- Covers the belts of the outer right-hand spindles of a coil winder, from below, behind and the outer end. They run at 12,000 turns/min on 20-tooth pulleys of 5 mm pitch.
- Datum: X from the machine's middle plane, Y rearward from the front wall's back, Z 0 on the deck's underside.
- Deck above: M4 threads at X 205 and 391, Y 104, and a 50 mm sling hole right through it at X 360, Y 108.
- Belts, pulleys and rollers fill the space out to X 320, back to Y 78 and down to Z -66.
- Inner neighbour: a rib with its face at X 195. Its top lies at Z -69 as far as Y 88; behind that it reaches the deck. The belts run on over it into the next guard.
- For a belt change the guard must come out straight to the rear. A cable post stands there, with its near side at X 412. Four air hoses in one wrap are tied to that side; they reach in to X 401, and further in below.
- Oil-free, some wire dust.
- Quantity: 150 a year.

These belts run at 12,000 / 60 x 0.1 m = 20 m/s, so a hand that reaches under the deck must meet sheet first. The wall already closes the front, and the deck the top, save for a sliver of its sling hole, 5.5 mm wide, just in front of the guard's back. That is too narrow for a finger to reach the belts, 24 mm away. The guard adds the floor, the back and the outer end, in one piece of 1.5 mm DC01, laser-cut, bent and painted black.

- **Floor.** At Z -71, which leaves 3.5 mm under the lowest roller and starts 1 mm behind the wall.
- **Back.** Its outer face is at Y 90, just behind the rib's step. With the floor 2 mm below the rib's top, the rib itself closes the joint to the next guard, 1 mm away.
- **Outer end.** A flap bent forward from the back, ending at X 385. An end at X 406 would pass the bare cable post with 6 mm to spare, but run at least 5 mm into the hoses tied to it, and the guard would not come out straight to the rear. At X 385 it passes the hoses with 16 mm to spare where they are tied, which leaves room for them further in below, and it is still 63 mm outside the belts. Only the lip runs on, to X 396, to keep its screw; it passes the tied hoses with 5 mm to spare. This run-on starts 6 mm behind the back, clear of the lip's bend. The flap stops 6 mm short of floor level and deck, so that the bends do not run into each other.
- **Fixing.** A 24 mm lip under the deck with two M4 screws, both behind the back wall. They come out without a hand near the belts.

The model, in FreeCAD:

```python
"""Right belt guard.

Drawn in the machine's sizes: the brief's Y 0 lies at 422 and its Z 0 at 970.
"""

import math
import FreeCAD as App
import Part
from FreeCAD import Vector

SHEET = 1.5
WALL_T = 20
FRONT_WALL_Y = (402, 422)
RIB_AT = 185
DECK_Z = (970, 990)
BELT_ROOM = (510, 901)
ROW_GUARD_Y, ROW_GUARD_FLOOR, ROW_GUARD_LIP = (FRONT_WALL_Y[1] + 1, BELT_ROOM[0] + 2), 899, 24
OUTER_GUARD_X = (RIB_AT + WALL_T / 2 + 1, 379)  # the end's bend adds 6; drawn out to the rear, it passes the hoses on the cable post
LIP_END, SCREW_XS = 396, (205, 391)  # the lip runs on past the end, to its outer screw
CLEARANCE = 4.5
INSIDE, OUTSIDE = SHEET, 2 * SHEET  # bend radii


def mid(span):
    return (span[0] + span[1]) / 2


def prism(corners, along):
    """An outline of square corners (point, radius), extruded."""
    edges, starts, ends = [], [], []
    for k, (corner, radius) in enumerate(corners):
        back = (corners[k - 1][0] - corner).normalize()
        ahead = (corners[(k + 1) % len(corners)][0] - corner).normalize()
        starts.append(corner + back * radius)
        ends.append(corner + ahead * radius)
        if k:
            edges.append(Part.makeLine(ends[k - 1], starts[k]))
        if radius:
            middle = corner + (back + ahead) * (radius * (1 - math.sqrt(0.5)))
            edges.append(Part.Arc(starts[k], middle, ends[k]).toShape())
    edges.append(Part.makeLine(ends[-1], starts[0]))
    return Part.Face(Part.Wire(edges)).extrude(along)


def row_guard(xs):
    """It hangs from the deck, behind and under the spindles' pulleys."""
    (front, rear), lip = ROW_GUARD_Y, DECK_Z[0] - SHEET
    guard = prism([
        (Vector(xs[0], front, ROW_GUARD_FLOOR), 0),
        (Vector(xs[0], rear, ROW_GUARD_FLOOR), OUTSIDE),
        (Vector(xs[0], rear, lip), INSIDE),
        (Vector(xs[0], rear + ROW_GUARD_LIP, lip), 0),
        (Vector(xs[0], rear + ROW_GUARD_LIP, lip + SHEET), 0),
        (Vector(xs[0], rear - SHEET, lip + SHEET), OUTSIDE),
        (Vector(xs[0], rear - SHEET, ROW_GUARD_FLOOR + SHEET), INSIDE),
        (Vector(xs[0], front, ROW_GUARD_FLOOR + SHEET), 0),
    ], Vector(xs[1] - xs[0], 0, 0))
    for x in SCREW_XS:
        guard = guard.cut(Part.makeCylinder(CLEARANCE / 2, SHEET + 2, Vector(x, rear + 14, lip - 1)))
    return guard


(front, rear), edge, relief = ROW_GUARD_Y, OUTER_GUARD_X[1], 4 * SHEET
bottom, top = ROW_GUARD_FLOOR + relief, DECK_Z[0] - relief

# shuts the end
end = prism([
    (Vector(edge + relief, front, bottom), 0),
    (Vector(edge + relief, rear, bottom), OUTSIDE),
    (Vector(edge, rear, bottom), 0),
    (Vector(edge, rear - SHEET, bottom), 0),
    (Vector(edge + relief - SHEET, rear - SHEET, bottom), INSIDE),
    (Vector(edge + relief - SHEET, front, bottom), 0),
], Vector(0, 0, top - bottom))

# past the end only the lip is left, and it starts clear of its bend
beyond = Part.makeBox(LIP_END - edge, rear + relief - front, DECK_Z[0] - ROW_GUARD_FLOOR, Vector(edge, front, ROW_GUARD_FLOOR))

p = row_guard((OUTER_GUARD_X[0], LIP_END)).cut(beyond).fuse(end).removeSplitter()

# the origin is in the middle of its underside; datum is where that lies in the machine
datum = Vector(mid((OUTER_GUARD_X[0], LIP_END)), mid((front, rear + ROW_GUARD_LIP)), ROW_GUARD_FLOOR)
result = p.translated(datum * -1)
Part.show(result)
```
